One end of a transformer's low-voltage winding has to feed two rectifier MOSFETs under a power supply's main board, at 42 A rms and 100 kHz. The board's own copper is too thin for that.

Take the winding's lead as datum, in mm, seen in the board's plane: 3 mm in diameter at (0, 0). The MOSFETs' drain leads, flat, 0.9 wide and 0.5 thick, are at (2.5, 12) and (2.5, 24). All of them stand 1.2 out of the board's underside and are soldered there. Board holes are 0.3 larger than the leads' diameter or width.

Other conductors lie left of x −5.7, right of x 5.2 and beyond y 27.5; keep at least 0.8 from them. The difference in voltage is low. Air under the board is at most about 60 °C. We build 100,000 modules a year with one of these in each.

A flat strip of copper, soldered over its whole face to a bare land on the board, is the shortest way. It is stamped from strip and tinned for soldering.

The leads stand out 1.2, so 1 mm is the thickest bar that still shows 0.2 of lead for the solder to wet. The width uses the room: 9 mm, from x −4.7 to 4.3, leaves 1.0 and 0.9 to the neighbours. That makes 42 / 9 = 4.7 A/mm². At 100 kHz the alternating part of the current keeps to a skin of about 0.2 mm. If all 42 A ran in the skin of one face over the 24 mm to the far MOSFET, the bar would lose 42² x 0.0000172 x 24 / (9 x 0.2) = 0.4 W. Spread over 10 cm² of board, both faces, at 20 W/m²K, that warms it by some 0.4 / (20 x 0.002) = 10 K, so the board carries it off.

It is 31 mm long, from y −4.5 to 26.5. One hole of 3.3 and two of 1.2 match the board's, so the leads locate the bar for soldering. The narrowest web beside a hole is 1.2 mm, more than the thickness, and punches cleanly. The corners are rounded to 0.6.

CAD program (CadQuery, mm):

```python
"""Short winding bar. The heavy leads pass through it and are soldered to it.

The origin is the module's, not the brief's datum: the winding's lead is at (8, 252) here.
The face at z = 1 lies against the board.
"""

import cadquery as cq

LEAD_PLAY = 0.3
DEVICE_PITCH = 12
CRANK_X = 7.5
SEATS = [(k - 1.5) * DEVICE_PITCH for k in range(4)]

LEADS = {
    "Main transformer": (7, 14, 3),
    "Mosfet": (CRANK_X, 0, 0.9),
}
OUTPUT_SINK = (18, 282)
PLACES = {
    "Main transformer": [(1, 238)],
    "Mosfet": [(OUTPUT_SINK[0], OUTPUT_SINK[1] - y) for y in SEATS[2:]],
}
BAR_T, BAR_Y = 1, 247.5

# The transformer's heavy lead
x, y, d = LEADS["Main transformer"]
transformer_holes = [(px + x, py + y) for px, py in PLACES["Main transformer"]]
transformer_d = d + LEAD_PLAY

# The middle leads of two rectifiers, whose sink is turned half round
x, y, d = LEADS["Mosfet"]
mosfet_holes = [(px - x, py - y) for px, py in PLACES["Mosfet"]]
mosfet_d = d + LEAD_PLAY

result = (
    cq.Workplane("XY")
    .polyline([(3.3, BAR_Y), (12.3, BAR_Y), (12.3, 278.5), (3.3, 278.5)])
    .close()
    .extrude(BAR_T)
    .edges("|Z")
    .fillet(0.6)
    .faces(">Z")
    .workplane(origin=(0, 0, 0))
    .pushPoints(transformer_holes)
    .hole(transformer_d)
    .faces(">Z")
    .workplane(origin=(0, 0, 0))
    .pushPoints(mosfet_holes)
    .hole(mosfet_d)
)
```
